The outer door of a glove box's antechamber is a flat disc of 232 mm that closes on this ring, which is welded to the end of a 220 x 5 mm tube and lets samples of 180 mm diameter through. The seal is a stock 205 x 5 O-ring that must stay in place with the door away, the door comes to rest 0.3 mm off the ring's face or hard on it, and the brackets for the door's gear are stepped to fit a rim 236 mm across and 10 mm thick. Air presses the door on with 3.6 kN and its screw with another 1.8, the seal must hold vacuum for 12 hours, the surroundings are wiped with 70% ethanol, never bleach, and 200 rings are needed a year.

A seal that holds for hours needs a flat face, and welding to the tube will pull this one out of true. So the ring is laser cut from 304 plate and turned, and its face and groove are trued after welding.

The rim is 236 x 10 mm to suit the brackets. A 200 mm bore passes a 180 mm sample with 10 mm all round.

The groove is 210.6 mm across its inner wall, so the O-ring is stretched nearly 3% and grips by itself. It is 3.8 mm deep: the 5 mm cord is squeezed 18% with the door 0.3 mm off and 24% with it hard down. At 6.6 mm wide, it leaves the cord room to spread. Below it 6.2 mm of metal remains.

The groove's middle, at 217 mm, lies over the tube's wall, so the 5.4 kN goes almost straight into the tube and hardly bends the ring. The face's inner and outer edges have 0.5 mm chamfers.

The model, in CadQuery:

```python
"""Door flange."""

import cadquery as cq

ANTE_BORE = 200
RIM_D = 236
RIM_T = 10
DOOR_GROOVE = (210.6, 6.6, 3.8)


def face_groove(z, inside, width, depth):
    return (
        cq.Workplane("XY", origin=(0, 0, z))
        .circle(inside / 2 + width)
        .circle(inside / 2)
        .extrude(depth, both=True)
    )


flange = (
    cq.Workplane("XY")
    .circle(RIM_D / 2)
    .circle(ANTE_BORE / 2)
    .extrude(-RIM_T)
    .faces(">Z")
    .edges()
    .chamfer(0.5)
    .cut(face_groove(0, *DOOR_GROOVE))
)

result = flange
```
